The right thigh of a folding toy robot links hip and knee. It has no motor and follows the body. Datum: hip axis; x outward from the robot's centre plane; mm, robot standing.

1. Hip: a 3 mm steel shaft ends at x 29. The thigh turns on it and must keep it from sliding out.
2. Knee: a 2 mm knurled pin, from x 6.8 to 30.8, lies 9 ahead and 37 below. The thigh holds it fast and the knee turns on it.
3. The knee's tongue spans x 10.3 to 26.8 and rises 12.3 above the pin. Its rear face is 14.1 ahead of the hip. Beneath the tongue the knee's shoulders lie 11 below the pin, and slope down from there to the rear.
4. The knee stands 14 degrees short of straight and folds 76 degrees further. It must never reach straight.
5. The belly beside it has half widths of 10.2 at 9 below the hip, 15.1 level with it and 17.7 at 9 above.
6. The front is on show.
7. Yearly need: 150,000.

The loads are only the leg's own few grams, so a light shell will do: ABS, 1.6 mm thick, moulded open at the back where nobody looks. Its inner side follows the belly with about 1.2 mm of air.

The hip bore is 3.15 mm, a running fit. It stops blind at x 29.2, which keeps the shaft in. The knee pin is pressed into 1.95 mm holes in two thick cheeks, one on each side of the tongue, with 0.4 mm of side clearance.

The important detail is a lip 2.4 mm thick behind the tongue, with a gap of 0.4 mm. It stops the knee about 2 degrees past its standing angle. Without it the links could reach straight and then fold backward. Below and behind the pin the shell is cut back in a 10.4 mm radius, so the knee has room to fold.

CAD program (build123d, mm):

```python
"""Right thigh, drawn as the left one and mirrored, so that outward is -x in the result.

The hip axis lies at y = -78, z = 160; the front is toward -y, and up is +z.
"""

import math
from functools import cache
from build123d import *

WALL = 1.6
DRAFT = 1.0
PLAY = 0.15
PRESS = 0.05
LIFT = (-47, 59)
THIGH_PIN = (-87, 123)
HIP = (-78, 160)
FLOOR = LIFT[0] - LIFT[1]  # y of a plane ahead of the whole thigh; the cutters for grooves run out past it
PIN_D = 2
SHAFT_D = 3
LEG_RIM = -70
THIGH = [(111, 6, 32.3, -93.2, 0.68), (123, 4.8, 32.9, -93.6, 0.75), (137, 5, 32.8, -93.8, 0.68), (143, 7, 32.4, -93.4, 0.62), (151, 11.6, 31.5, -92.4, 0.56),
         (160, 16.3, 30, -90, 0.52), (166, 18.4, 28, -87, 0.5), (169.5, 19.2, 26.4, -83.5, 0.5), (171, 20.4, 24.6, -80, 0.5)]
UPPER_TONGUE = (10.3, 26.8)
SEAM = 0.3
CHEEK_R = 10.4
KNEE_STOP, KNEE_STOP_Y = (15.4, 22.2, 132.6, 141), (-91.7, -89.3)  # x and z, and y, of the lip behind the knee's upper tongue
HIP_SHAFT_L = 58


def point(axis, p, q, h):
    """The place h along an axis, and (p, q) on the two others in the order x, y, z."""
    return Vector({"x": (h, p, q), "y": (p, h, q), "z": (p, q, h)}[axis])


def both(half):
    """A whole outline from its half at +x."""
    return [*half, *flipped([c for c in half if c[0]])]


def flipped(corners):
    return [(-c[0], *c[1:]) for c in reversed(corners)]


def turns(corners, inset=0):
    """For each corner of an outline that is drawn in by inset: its tip, the ways in and out, and the angle between them."""
    flat = [Vector(c[0], c[1]) for c in corners]
    hand = math.copysign(1, sum(a.cross(b).Z for a, b in zip(flat, flat[1:] + flat[:1])))
    for before, here, after in zip(flat[-1:] + flat, flat, flat[1:] + flat[:1]):
        come, go = (here - before).normalized(), (after - here).normalized()
        yield here + Vector(0, 0, hand).cross(come + go) * (inset / (1 + come.dot(go))), come, go, math.atan2(come.cross(go).Z, come.dot(go)) * hand


def outline(corners, axis, h, inset=0):
    """A face through corners (p, q) or (p, q, radius), drawn in by inset."""
    place, stops = lambda v: point(axis, v.X, v.Y, h), []
    for corner, (tip, come, go, turn) in zip(corners, turns(corners, inset)):
        radius = corner[2] - math.copysign(1, turn) * inset if corner[2:] and corner[2] else 0
        if radius > 0.05:
            leg, bulge = radius * math.tan(abs(turn) / 2), radius / math.cos(turn / 2) - radius
            stops.append([place(v) for v in (tip - come * leg, tip + (go - come).normalized() * bulge, tip + go * leg)])
        else:
            stops.append([place(tip)])
    arcs = [Edge.make_three_point_arc(*s) for s in stops if len(s) == 3]
    lines = [Edge.make_line(a[-1], b[0]) for a, b in zip(stops, stops[1:] + stops[:1]) if (a[-1] - b[0]).length > 1e-4]
    return Face(Wire(lines + arcs))


def prism(corners, axis, a, b, draft=DRAFT, inset=0):
    """An outline extruded along an axis from a to b. It has its size at a, and narrows by the draft."""
    way = point(axis, 0, 0, b - a)
    solid = Solid.extrude(outline(corners, axis, a, inset), way)
    sides = [f for f in solid.faces() if abs(f.normal_at().dot(way)) < 1e-3]
    return solid.draft(sides, Plane(point(axis, 0, 0, a), z_dir=way), draft) if draft else solid


def block(p0, p1, q0, q1, axis, a, b, draft=DRAFT, r=0, inset=0):
    return prism([(p0, q0, r), (p1, q0, r), (p1, q1, r), (p0, q1, r)], axis, a, b, draft, inset)


def post(at, d, axis, a, b, draft=DRAFT / 2):
    """A round boss, pin or hole, d across at a."""
    base, high = Plane(point(axis, *at, a), z_dir=point(axis, 0, 0, b - a)), abs(b - a)
    if draft:
        return Solid.make_cone(d / 2, d / 2 - high * math.tan(math.radians(draft)), high, base)
    return Solid.make_cylinder(d / 2, high, base)


def bore(at, d, axis, a, b):
    return post(at, d, axis, a, b, 0)


def band(line, width):
    """The outline of a strip along a line of corners."""
    flat, sides = [Vector(c[0], c[1]) for c in line], ([], [])
    ways = [(b - a).normalized() for a, b in zip(flat, flat[1:])]
    for corner, here, come, go in zip(line, flat, ways[:1] + ways, ways + ways[-1:]):
        out, turn = Vector(0, 0, width / 2).cross(come + go) / (1 + come.dot(go)), math.copysign(width / 2, come.cross(go).Z)
        for side, hand in zip(sides, (1, -1)):
            side.append((here.X + hand * out.X, here.Y + hand * out.Y, corner[2] - hand * turn if corner[2:] else 0))
    return sides[0] + sides[1][::-1]


def even(rows, count=300):
    """Rows at even steps, on curves that pass through the given ones and never overshoot them."""
    steps = [math.hypot(b[0] - a[0], max(abs(v - u) for u, v in zip(a[1:], b[1:]))) for a, b in zip(rows, rows[1:])]
    rates = [[(v - u) / h for u, v in zip(a, b)] for a, b, h in zip(rows, rows[1:], steps)]
    slopes = [rates[0], *([2 * p * q / (p + q) if p * q > 0 else 0 for p, q in zip(a, b)] for a, b in zip(rates, rates[1:])), rates[-1]]
    out = []
    for i in range(count + 1):
        s, k = i * sum(steps) / count, 0
        while k < len(steps) - 1 and s > steps[k]:
            s, k = s - steps[k], k + 1
        t, h = s / steps[k], steps[k]
        out.append([(1 + 2 * t) * (1 - t) ** 2 * a + t * (1 - t) ** 2 * h * p + t * t * (3 - 2 * t) * b + t * t * (t - 1) * h * q
                    for a, b, p, q in zip(rows[k], rows[k + 1], slopes[k], slopes[k + 1])])
    return out


def skin(rows, section, wall=0, first=0, last=0, count=18):
    """A smooth solid through rows; section turns a row into the control points of an arch, which a straight line closes.

    With wall it is the room inside such a shell, and runs out past the rim; with a negative wall, the level of a raised panel.
    first and last shorten it at the ends, or lengthen it if negative.
    """
    fine = even(rows)
    kept = [k for k, r in enumerate(fine) if rows[0][0] + first - 1e-6 <= r[0] <= rows[-1][0] - last + 1e-6]
    wires = []
    for i in range(count + 1):
        k = kept[round(i * (len(kept) - 1) / count)]
        station = fine[k][0] + (min(first, 0) if i == 0 else -min(last, 0) if i == count else 0)
        net, before, after = (section(*r) for r in ([station, *fine[k][1:]], fine[max(k - 5, 0)], fine[min(k + 5, len(fine) - 1)]))
        if wall:
            net = drawn_in(net, [b - a for a, b in zip(before, after)], wall)
        spans = len(net) - 3
        arch = Edge.make_bspline(net, [0] * 3 + list(range(spans + 1)) + [spans] * 3, 3)
        wires.append(Wire([arch, Edge.make_line(net[-1], net[0])]))
    return Solid.make_loft(wires)


def drawn_in(net, along, wall):
    """A section's control points moved inward in their plane, further where the surface slopes, so that the wall stays even."""
    normal = sum(((a - net[0]).cross(b - net[0]) for a, b in zip(net, net[1:])), Vector()).normalized()
    ways, out = [(b - a).normalized() for a, b in zip(net, net[1:])], []
    for here, run, come, go in zip(net, along, ways[:1] + ways, ways + ways[-1:]):
        inward = normal.cross(come + go) / (1 + come.dot(go))
        out.append(here + inward * (wall * min(math.hypot(1, run.dot(inward.normalized()) / run.dot(normal)), 2.2)))
    past, across = 0.6 + abs(wall) / 2, (net[-1] - net[0]).normalized().cross(normal)
    out[0], out[-1] = out[0] - ways[0] * past, out[-1] + ways[-1] * past
    out[-1] += across * (out[0] - out[-1]).dot(across)
    return out


def arch(rim, rows):
    """Sections of a limb that is open at y = rim, from rows (z, x0, x1, y of the crown, fullness). Sides and ends have draft."""
    middle, reach = (rows[0][0] + rows[-1][0]) / 2, (rows[-1][0] - rows[0][0]) / 2

    def section(z, x0, x1, crown, full):
        half, deep = (x1 - x0) / 2, crown - rim
        side = [(half, 0), (half - 0.045 * full * abs(deep), full * deep), (0.9 * full * half, deep), (0, deep)]
        return [Vector(x0 + half + x, rim + y, z + 0.02 * abs(y) * (middle - z) / reach) for x, y in both(side)[:4] + flipped(side[:3])]
    return section


def limb(rows, rim, wall=0, first=0, last=0):
    return skin(rows, arch(rim, rows), wall, first, last, max(18, 2 * len(rows)))


def common(a, *others):
    """What a solid shares with any of the others."""
    return Compound([s for b in others for s in (a & b).solids()])


def plates(level, high, outlines):
    """Armour plates with sloping edges. Their outlines are seen from the front, and their faces lie in a level that is high above the skin."""
    punches = []
    for corners in outlines:
        tops = [min(p.Y for p, _ in level.find_intersection_points(Axis((x, FLOOR - 6, z), (0, 1, 0)))) for x, z in corners]
        foot, face = ([turn[0] for turn in turns(corners, inset)] for inset in (-0.3, high + 0.2))
        rings = [(foot, [max(tops) + high + 2] * len(tops)), (foot, [y + high + 0.4 for y in tops]), (face, [y - 0.4 for y in tops]), (face, [min(tops) - 5] * len(tops))]
        punches.append(Solid.make_loft([Wire.make_polygon([(v.X, y, v.Y) for v, y in zip(*ring)]) for ring in rings], ruled=True))
    return common(level, *punches)


def sunk(level, outlines, back, out=FLOOR - 6):
    """Cutters for grooves and sunk panels: outlines drawn along y from back to out, down to a level."""
    return Compound([s for c in outlines for s in (prism(c, "y", back, out, 0) - level).solids()])


def tongue_outline(gap=0):
    x0, x1 = UPPER_TONGUE[0] - gap, UPPER_TONGUE[1] + gap
    return [(x0, 100), (x1, 100), (x1, 133.6 + gap), ((x0 + x1) / 2, 136.6 + gap, 20), (x0, 133.6 + gap)]


def thigh_end():
    """Behind and below the pin the thigh is cut round, so that the knee can bend."""
    y, z = THIGH_PIN
    return prism([(-100, z - CHEEK_R), (y + 8.4, z - CHEEK_R, CHEEK_R), (-64, z + 34), (-40, z + 34), (-40, 95), (-100, 95)], "x", -20, 60, 0)


@cache
def make_left_thigh():
    """Its lip stops the knee 12 degrees short of straight, so that it always folds forward."""
    y, z = THIGH_PIN
    x0, x1 = UPPER_TONGUE
    with BuildPart() as thigh:
        add(limb(THIGH, LEG_RIM))
        add(plates(limb(THIGH, LEG_RIM, -0.6), 0.6, [[(15, 153), (17.4, 146), (16.8, 139.4), (8.4, 134), (8.4, 141)]]))
        add(sunk(limb(THIGH, LEG_RIM, 0.4), [band([(21, 155.5), (21, 132)], 1.2), band([(15.2, 146.2), (11.6, 142.2)], 0.9), band([(15.6, 142.4), (11.2, 138)], 0.9)], -82), mode=Mode.SUBTRACT)
        add(prism([(24, 168), (29.4, 164.6), (32, 157), (32, 153), (26, 153)], "y", LEG_RIM, -83, 2) - block(0, 27, 140, 175, "y", -60, -100, 0))  # hip plate
        add(limb(THIGH, LEG_RIM, WALL, -1, 3), mode=Mode.SUBTRACT)
        add(common(limb(THIGH, LEG_RIM, WALL / 2), *(block(*x, z - 4, z + 4, "y", y + 3, -96, -0.5) for x in ((4, x0), (x1, 34)))))  # pin seats
        add(common(limb(THIGH, LEG_RIM, WALL / 2), block(*KNEE_STOP, "y", KNEE_STOP_Y[0], -96, -0.5)))
        add(prism(tongue_outline(SEAM + 0.1), "y", -76, -100, -0.5), mode=Mode.SUBTRACT)
        add(block(*KNEE_STOP, "y", *KNEE_STOP_Y))
        add(thigh_end(), mode=Mode.SUBTRACT)
        add([block(x - 1.2, x + 1.2, z - 1.2, z + 1.2, "y", y - 1.6, -100, -DRAFT) for x in (7.6, 29.6)], mode=Mode.SUBTRACT)
        add([bore(THIGH_PIN, PIN_D - PRESS, "x", 0, 40), bore(HIP, SHAFT_D + PLAY, "x", 10, HIP_SHAFT_L / 2 + 0.2)], mode=Mode.SUBTRACT)
    return thigh.part


piece = make_left_thigh()

with BuildPart() as twin:
    add(piece)
    mirror(about=Plane.YZ, mode=Mode.REPLACE)

result = twin.part
```
